Servo gear deck, 50,000 a year: motor and sensor hang below it, gears run above. Datum: centre of the underside, z up, mm.

- Outline 40.5 x 20, 5 high. Below: case rebate 38.9 x 18.4, 0.9 deep. Above: 3.3 spigots, 1.5 long. 2 mm screws at (±17.75, ±7.5).
- Motor, x = -9.36: face at z = -0.5, 5 x 0.8 boss, M1.6 screws at y = ±5.5, 3.2 pinion up to 3.7.
- Wheel 1, x = -1: 14.4 diameter, z = 1.85 to 3.35, meshing with that pinion. Its pin's 4 x 1.5 bush has its top at 1.8; 62 N.
- Outer pin, x = -10: 1.99 diameter, gear resting at z = 7.7; about 40 N, shared with the cover. A hat-shaped gear, 8.4 inside, turns round its support above z = 3.9.
- Bearing, x = 10: 6 bore, 2.5 wide, from z = 5.7; 146 N.
- Sensor, x = 10: 5 x 3.5 collar, 3 mm shaft, 1.7 screws at y = ±6.
- Circuit board: top at z = -18.5, notched at (6, ±7.25).

So many seats in one small plate call for moulding. Glass-filled nylon carries the loads: on the bearing boss, 146 N at 5.75 mm above the floor makes about 32 MPa where the sensor's collar hollows it, without counting the rib that ties it.

The outer pin stands almost over the motor, so a tower bridges the motor pinion and carries the pin in a socket 1.8 mm deep. The tower is cut away 0.25 mm clear of wheel 1. The cut runs to the top so that the mould can draw, and it leaves 0.5 mm of plastic beside the pin.

The pinion's pocket is cored from below as a cone of nearly 7 degrees. The upper mould half shuts on that taper where the pocket opens toward wheel 1, so no slide is needed.

The floor is 1.2 mm, with a 0.5 mm pad over the motor that also backs the bush. A lip plugs into the rebate with 0.1 mm of play and stops short beside the motor. Two pillars reach the board, and their 1.2 mm pegs clock it.

The model, in build123d:

```python
"""Deck."""

import math
from functools import cache
from build123d import *

LENGTH, WIDTH, CORNER_R = 40.5, 20, 1
BOTTOM_H = 7
SLEEVE_H = 15.5
DECK_H = 5
SLEEVE_Z = BOTTOM_H
DECK_Z = SLEEVE_Z + SLEEVE_H
FLOOR = 1.2
DRAFT = 0.6
ROOT_R = 0.4
LEAD_IN, CHAMFER, SMALL_LEAD_IN = 0.3, 0.2, 0.15
SCREW_X = 17.75
SCREW_Y = 7.5
SCREW_HOLE_D = 2.3
CORE_PIN_TAPER = 0.05
LIP_H, LIP_W, LIP_PLAY, LIP_TAPER = 0.7, 1, 0.1, 8
SPIGOT_D = 3.3
DECK_SEAT_D = 3.4
CORNERS = [(sx * SCREW_X, sy * SCREW_Y) for sx in (1, -1) for sy in (1, -1)]
REBATE_RIM = 0.8
REBATE_R = 1.7
CRADLE_HORN = 6
COVER_L = LENGTH - 0.1
COVER_W = WIDTH - 0.1
COVER_WALL = 1.1
COVER_SPIGOT_H = 1.5
STAGES = [(0.22, 12, 64), (0.3, 12, 48), (0.3, 12, 48), (0.4, 13, 42)]
FACES = [1.5, 1.5, 2, 4]
SHIFT = 0.3
CENTRES = [m * (pinion + wheel) / 2 for m, pinion, wheel in STAGES]
OUTPUT_X = 10
CENTRE_X = OUTPUT_X - CENTRES[3]
OUTER_X = CENTRE_X - CENTRES[2]
MOTOR_X = CENTRE_X - CENTRES[0]
PIN_D = 1.99
OUTER_SOCKET_H = 1.8
BUSH_D, BUSH_H, BUSH_PRESS, BUSH_BOSS_D, BUSH_FLOOR = 4, 1.5, 0.04, 6.2, 0.8
BUSH_PROUD = 0.1  # the gears run against the brass, clear of the plastic
END_FLOAT, END_PLAY = 0.2, 0.2  # of all the gears on one pin, and of the output
FACE_GAP = 0.3  # left between faces that pass each other, with both at the worst end of their float
GEAR_GAP = 0.25
PINION_L = {1: FACES[0] + FACES[1] + 2 * (END_FLOAT + FACE_GAP), 2: 4.8, 3: 6.4}
MOTOR_PAD_D, MOTOR_PAD_H = 15.6, 0.5  # under the deck: the motor's seat, and the floor of the centre pin's bush
MOTOR_Z = DECK_Z - MOTOR_PAD_H
DECK_BUSH_Z = MOTOR_Z + BUSH_FLOOR
THRUST_Z = DECK_BUSH_Z + BUSH_H
COVER_BUSH_Z = THRUST_Z + PINION_L[1] + PINION_L[3] + END_FLOAT
OUTER_BUSH_Z = COVER_BUSH_Z + FACE_GAP  # wheel 3's teeth pass under this bush
POST_TOP_Z = OUTER_BUSH_Z - END_FLOAT - PINION_L[2]
OUTPUT_Z = COVER_BUSH_Z - END_FLOAT - FACES[2] - FACE_GAP - END_PLAY - FACES[3]
BEARING_BORE = 6
BEARING_W = 2.5
DECK_POST_R, SHOULDER_D, RIB_T, RIB_H, POT_BOSS_H = 2.6, 7.2, 1, 2.5, 5.2
TOWER_FOOT_D, TOWER_TOP_D, TOWER_H, TOWER_POST_D, POCKET_D, POCKET_H = 7.4, 6.4, 5.5, 4.2, 4.2, 4.9
PILOT_PLAY, MOTOR_PILOT_PLAY, SCREW_PLAY, SHAFT_PLAY = 0.05, 0.02, 0.1, 0.3
PILLAR_X, PILLAR_Y, PILLAR_D, PEG_D, PEG_L = 6, 7.25, 2.6, 1.2, 1.3  # two pillars reach down to the board, and their pegs clock it
MOTOR_D, MOTOR_L, MOTOR_BOSS_D, MOTOR_BOSS_H = 17, 18, 5, 0.8
MOTOR_SCREW_Y = 5.5
MOTOR_SCREW_D = 1.6
POT_COLLAR_D = 5
POT_COLLAR_H = 3.5
POT_SHAFT_D = 3
POT_SCREW_Y = 6
POT_SCREW_D = 1.7
POT_BOSS_D = 3.4
POT_PILOT_D = 1.4
BOARD_TOP_Z = MOTOR_Z - MOTOR_L  # it lies against the motor's end cap and the pillars, and the bottom cover's ledges hold it there
UP = (Align.CENTER, Align.CENTER, Align.MIN)


def tip_radius(stage, wheel):
    module, pinion_teeth, wheel_teeth = STAGES[stage]
    return module * (wheel_teeth / 2 + 1 - SHIFT if wheel else pinion_teeth / 2 + 1 + SHIFT)


def room_outline(length, width, post_r, corner_r=0.5):
    """The inside of a case part, with a screw post filling each corner."""
    with BuildSketch() as room:
        Rectangle(length, width)
        with Locations(*[(x + math.copysign(post_r, x), y + math.copysign(post_r, y)) for x, y in CORNERS]):
            RectangleRounded(4 * post_r, 4 * post_r, post_r, mode=Mode.SUBTRACT)
        fillet([v for v in room.vertices() if abs(v.X) > length / 2 - 0.01 or abs(v.Y) > width / 2 - 0.01], corner_r)
    return room.sketch


def turned(*profile):
    """A round body about Z from the (radius, height) corners of its half section."""
    with BuildPart() as body:
        with BuildSketch(Plane.XZ):
            Polygon(*profile, align=None)
        revolve(axis=Axis.Z)
    return body.part


def drafted(diameter, height, lead_in=0.0):
    """A moulded round that stands on z = 0 and narrows upward, with a chamfer at its top."""
    top = diameter / 2 - height * math.tan(math.radians(DRAFT))
    end = [(top, height - lead_in), (top - lead_in, height)] if lead_in else [(top, height)]
    return turned((0, 0), (diameter / 2, 0), *end, (0, height))


def tapered(outline, start, end, angle=DRAFT):
    """A moulded wall or room: the outline at the height start, narrowing toward the height end."""
    with BuildPart() as body:
        with BuildSketch(Plane.XY.offset(start)):
            add(outline)
        extrude(amount=end - start)
        draft(body.faces().filter_by(Plane.XY, reverse=True), Plane((0, 0, start), z_dir=(0, 0, end - start)), angle)
    return body.part


def plan(length, width, corner_r):
    with BuildSketch() as outline:
        RectangleRounded(length, width, corner_r)
    return outline.sketch


def seat(diameter, depth, lead_in=LEAD_IN):
    """A round seat that runs up from z = 0, with a chamfer at its mouth."""
    return turned((0, 0), (diameter / 2 + lead_in, 0), (diameter / 2, lead_in), (diameter / 2, depth), (0, depth))


def rebate_outline(play=0.0):
    return plan(LENGTH - 2 * (REBATE_RIM + play), WIDTH - 2 * (REBATE_RIM + play), REBATE_R - play)


@cache
def deck_skin():
    """The deck's top side, before the holes that are cored from below."""
    post_h = POST_TOP_Z - DECK_Z
    with BuildPart() as tower:  # carries the outer pin above the motor pinion
        with Locations((MOTOR_X, 0, 0)):
            Cone(TOWER_FOOT_D / 2, TOWER_TOP_D / 2, TOWER_H, align=UP)
        with Locations((OUTER_X, 0, 0)):
            add(drafted(TOWER_POST_D, post_h))
        with Locations((CENTRE_X, 0, FLOOR)):
            clear = tip_radius(0, True) + GEAR_GAP
            Cone(clear, clear + CORE_PIN_TAPER, post_h - FLOOR, align=UP, mode=Mode.SUBTRACT)
    with BuildPart() as tray:
        add(tapered(room_outline(COVER_L - 2 * COVER_WALL, COVER_W - 2 * COVER_WALL, DECK_POST_R), DECK_H, FLOOR))
        fillet(tray.faces().sort_by(Axis.Z)[0].edges(), ROOT_R)
    with BuildPart() as skin:
        add(tapered(plan(LENGTH, WIDTH, CORNER_R), 0, DECK_H))
        add(tray.part, mode=Mode.SUBTRACT)
        add(tower.part)
        with Locations((OUTER_X, 0, post_h)):
            add(seat(PIN_D, OUTER_SOCKET_H, SMALL_LEAD_IN), rotation=(180, 0, 0), mode=Mode.SUBTRACT)
        # seat for the centre pin's bush
        bush_boss_h = THRUST_Z - BUSH_PROUD - DECK_Z
        with Locations((CENTRE_X, 0, 0)):
            add(drafted(BUSH_BOSS_D, bush_boss_h))
        with Locations((CENTRE_X, 0, bush_boss_h)):
            add(seat(BUSH_D - BUSH_PRESS, BUSH_H - BUSH_PROUD, SMALL_LEAD_IN), rotation=(180, 0, 0), mode=Mode.SUBTRACT)
        # boss for the lower bearing, tied by a rib to the potentiometer's screw bosses
        with Locations((OUTPUT_X, 0, 0)):
            add(drafted(SHOULDER_D, OUTPUT_Z - DECK_Z))
        with Locations((OUTPUT_X, 0, OUTPUT_Z - DECK_Z)):
            Cylinder(BEARING_BORE / 2, BEARING_W - END_PLAY, align=UP)
        chamfer(skin.faces().sort_by(Axis.Z)[-1].edges(), LEAD_IN)
        with Locations(*[(OUTPUT_X, side * POT_SCREW_Y, 0) for side in (1, -1)]):
            add(drafted(POT_BOSS_D, POT_BOSS_H))
        with Locations((OUTPUT_X, 0, FLOOR)):
            Box(RIB_T, 2 * POT_SCREW_Y, RIB_H, align=UP)
        with Locations(*[(x, y, DECK_H) for x, y in CORNERS]):
            add(seat(DECK_SEAT_D, COVER_SPIGOT_H + END_PLAY, SMALL_LEAD_IN), rotation=(180, 0, 0), mode=Mode.SUBTRACT)
    return skin.part


def motor_pocket():
    """The motor's pilot, and above it the tapered room for its pinion."""
    pilot = MOTOR_BOSS_D / 2 + MOTOR_PILOT_PLAY
    with BuildPart() as pocket:
        with Locations((MOTOR_X, 0, -MOTOR_PAD_H)):
            add(turned((0, 0), (pilot + CHAMFER, 0), (pilot, CHAMFER), (pilot, MOTOR_BOSS_H + 0.5), (POCKET_D / 2, POCKET_H), (0, POCKET_H)))
    return pocket.part


with BuildPart() as deck:
    add(deck_skin())
    # lip that plugs into the sleeve, left out beside the motor
    add(tapered(rebate_outline(LIP_PLAY), 0, -LIP_H, LIP_TAPER))
    with BuildSketch(Plane.XY.offset(-LIP_H)):
        add(room_outline(LENGTH - 2 * (REBATE_RIM + LIP_W), WIDTH - 2 * (REBATE_RIM + LIP_W), SPIGOT_D / 2 + CHAMFER))
        with Locations((MOTOR_X, 0)):
            Rectangle(2 * CRADLE_HORN, WIDTH)
            Circle(MOTOR_D / 2 + END_PLAY)
    extrude(amount=LIP_H, mode=Mode.SUBTRACT)
    # pad over the motor and under the centre pin's bush
    with BuildSketch():
        with Locations((MOTOR_X, 0)):
            Circle(MOTOR_PAD_D / 2)
        with Locations((CENTRE_X, 0)):
            Circle(BUSH_BOSS_D / 2)
    extrude(amount=-MOTOR_PAD_H)
    # pillars down to the board, each with a peg
    with Locations(*[(PILLAR_X, side * PILLAR_Y, 0) for side in (1, -1)]):
        add(drafted(PILLAR_D, DECK_Z - BOARD_TOP_Z), rotation=(180, 0, 0))
        with Locations((0, 0, BOARD_TOP_Z - DECK_Z)):
            add(drafted(PEG_D, PEG_L, LEAD_IN), rotation=(180, 0, 0))
    with Locations(*[(x, y, -LIP_H) for x, y in CORNERS]):
        Cone(SCREW_HOLE_D / 2, SCREW_HOLE_D / 2 - CORE_PIN_TAPER, DECK_H, align=UP, mode=Mode.SUBTRACT)
    # the motor's pilot and the pocket for its pinion, which opens toward gear 1
    add(motor_pocket(), mode=Mode.SUBTRACT)
    with Locations(*[(MOTOR_X, side * MOTOR_SCREW_Y, -MOTOR_PAD_H) for side in (1, -1)]):
        Cylinder(MOTOR_SCREW_D / 2 + SCREW_PLAY, MOTOR_PAD_H + FLOOR, align=UP, mode=Mode.SUBTRACT)
    # the potentiometer's collar, shaft and screws
    with Locations((OUTPUT_X, 0, 0)):
        collar, shaft, top = POT_COLLAR_D / 2 + PILOT_PLAY, POT_SHAFT_D / 2 + SHAFT_PLAY, OUTPUT_Z - DECK_Z + BEARING_W
        add(turned((0, 0), (collar + LEAD_IN, 0), (collar + CORE_PIN_TAPER, LEAD_IN), (collar, POT_COLLAR_H + LEAD_IN),
                   (shaft + CORE_PIN_TAPER, POT_COLLAR_H + 1), (shaft, top), (0, top)), mode=Mode.SUBTRACT)
    with Locations(*[(OUTPUT_X, side * POT_SCREW_Y, 0) for side in (1, -1)]):
        Cone((POT_PILOT_D + CORE_PIN_TAPER) / 2, (POT_PILOT_D - CORE_PIN_TAPER) / 2, POT_BOSS_H, align=UP, mode=Mode.SUBTRACT)
        Cone(POT_SCREW_D / 2 + SCREW_PLAY, POT_PILOT_D / 2, LEAD_IN, align=UP, mode=Mode.SUBTRACT)

result = deck.part
```
